A network jack needs this terminal to join a solid copper wire to its circuit board without stripping, when a 110 tool drives the wire in; at eight a jack that is eight million a year. Measured from the board's face towards the wire, the slot's floor that stops the wire is at 4.8 mm and the seated wire's centre at about 5.3 mm; the copper is 0.51 to 0.57 mm thick under insulation of 0.9 to 1.05 mm. The terminal stands in a plastic pocket, 2.65 x 1.3 mm at 3.5 mm from the board and 2.5 x 0.66 mm at 8.1 mm, across a wire slot 1.2 mm wide. The board is 0.8 mm thick with a plated 1.0 mm hole, and must take the tool's blow from the terminal. The next terminal is 3.2 mm away and needs 0.4 mm of clear space; each carries 0.48 A.

The joint lasts only if metal stays sprung against the copper, so the slot is 0.4 mm wide, 0.11 to 0.17 mm less than the wire. Tines and copper share that difference. The tines run 3.6 mm from the wire to a rounded root and widen from 0.9 to 1.15 mm on the way, which spreads the bending along them.

Phosphor bronze strip 0.46 mm thick is springy and stamps well: the slot is 0.87 of the thickness, about as narrow as a punch will stand. Tin plating suits both copper and solder.

A V mouth 1.2 mm deep leads the wire in, and its edges cut the insulation. The blade is 2.2 mm wide, which leaves at least 0.15 mm a side in the pocket for the tines to spread.

Shoulders 2.7 mm wide rest on the board and take the blow, 0.5 mm from the next terminal. The tail measures 1.08 mm across corners, so it bites into the 1.0 mm hole and stands upright for soldering.

The model, in FreeCAD:

```python
"""IDC terminal.

z = 0 is the board's face and the wire lies towards -z; TRAY_Z, BOARD_Z, IDC_TIP and IDC_ROOT count up from a plane 13.5 mm below that face.
"""

import FreeCAD as App
import Part
from FreeCAD import Vector

PLAY = 0.1
TRAY_Z = 10.0
BOARD_Z = 13.5
BOARD_T = 0.8
TAIL_OUT = 0.4
IDC_T = 0.46
IDC_W = 2.2
IDC_FOOT = 2.7
IDC_SLOT = 0.4
IDC_TAIL = 0.98
IDC_TIP = 5.7
IDC_MOUTH = 1.2
IDC_ROOT = 11.8


def mirrored(half):
    return half + [(-p[0], *p[1:]) for p in reversed(half)]


def along_y(y0, y1, xz):
    """A prism through the points; a third number rounds that corner."""
    points = [Vector(p[0], y0, p[1]) for p in xz]
    body = Part.Face(Part.makePolygon(points + points[:1])).extrude(Vector(0, y1 - y0, 0))
    for x, z, radius in (p for p in xz if len(p) > 2):
        corner = Vector(x, (y0 + y1) / 2, z)
        edge = min(body.Edges, key=lambda e: e.CenterOfMass.distanceToPoint(corner))
        body = body.makeFillet(radius, [edge])
    return body


def terminal_outline():
    """Half of the blade, from the slot's root round the V mouth and the widening tine to the tail, whose corners bite into the plated hole; the shoulders lie at 0."""
    slot, tip, flare = IDC_SLOT / 2, IDC_TIP - BOARD_Z, TRAY_Z - PLAY - BOARD_Z
    return [(slot, IDC_ROOT - BOARD_Z, 0.19), (slot, tip + IDC_MOUTH), (IDC_W / 2 - 0.4, tip), (IDC_W / 2, tip, 0.25), (IDC_W / 2, flare, 2),
            (IDC_FOOT / 2, flare + 1, 1), (IDC_FOOT / 2, 0, 0.25), (IDC_TAIL / 2, 0), (IDC_TAIL / 2, BOARD_T - PLAY), (IDC_T / 2 + PLAY, BOARD_T + TAIL_OUT, 0.25)]


terminal = along_y(-IDC_T / 2, IDC_T / 2, mirrored(terminal_outline()))

result = terminal
Part.show(result)
```
